A short pipe connection leads through the wall of a PP water tank and carries a valve outside. Each tank has two, so 400 a year. Distances are from the wall's inner face, outward.

- The wall is 10 mm thick with a 35.2 mm hole.
- Insulation covers it from 10 to 20, with a 44 mm hole round the connection.
- The valve has a female G1 thread, 16 mm deep, whose mouth is at 24. Its union nut lets it come off without turning.

The valve with its water and pipe hangs on the connection with about 30 N at 69 mm. Pressure is under 0.1 bar. Greywater with hair and sludge flows through, and the joint to the tank must stay tight for good.

A joint that must stay tight for good is best welded, so the stub is PP like the tank. It is round all over and needed in hundreds, which suits turning from bar.

A 35 mm spigot, 10 mm long, fills the wall's hole. A 42 mm collar, 5 mm thick, stops against the outer face, sets the depth and offers an edge to weld. By itself it fits within the insulation's 44 mm hole, but a 3 mm weld bead round it reaches 48 mm, so the insulation's designer is asked to widen that hole to 50 mm, which leaves 1 mm all round the bead. From there a G1 thread runs out to 39 mm, so it enters the valve by 15 mm and stops 1 mm short of its bottom. A 1.5 mm chamfer starts it.

The bore is 22 mm, wide for sludge, and leaves 4.1 mm of wall under the thread. Just outside the collar the hanging valve bends it with 30 N × 54 mm, which is 0.8 MPa there.

The part in build123d (millimetres):

```python
"""Port stub."""

import math
from build123d import *

PLATE = 10
G_1 = (33.249, 2.309)
STUB_LONG = 39


def turned(profile):
    """Revolves (radius, z) points about z."""
    with BuildSketch(Plane.XZ) as s:
        Polygon(*profile, align=None)
    revolve(s.sketch, Axis.Z)


def spigot(thread):
    return math.ceil(thread[0]) + 1


def stub_profile(thread):
    """Outside of a port stub from its threaded end to the end that is welded into the wall."""
    r, seat, collar = thread[0] / 2, spigot(thread) / 2, spigot(thread) / 2 + 3.5
    return [(r - 1.5, STUB_LONG), (r, STUB_LONG - 1.5), (r, PLATE + 5), (collar, PLATE + 5), (collar, PLATE), (seat, PLATE), (seat, 0)]


def stub_bore(thread):
    return round(thread[0] - 11)


thread = G_1

with BuildPart() as p:
    turned([(stub_bore(thread) / 2, 0), (stub_bore(thread) / 2, STUB_LONG), *stub_profile(thread)])

result = p.part
```
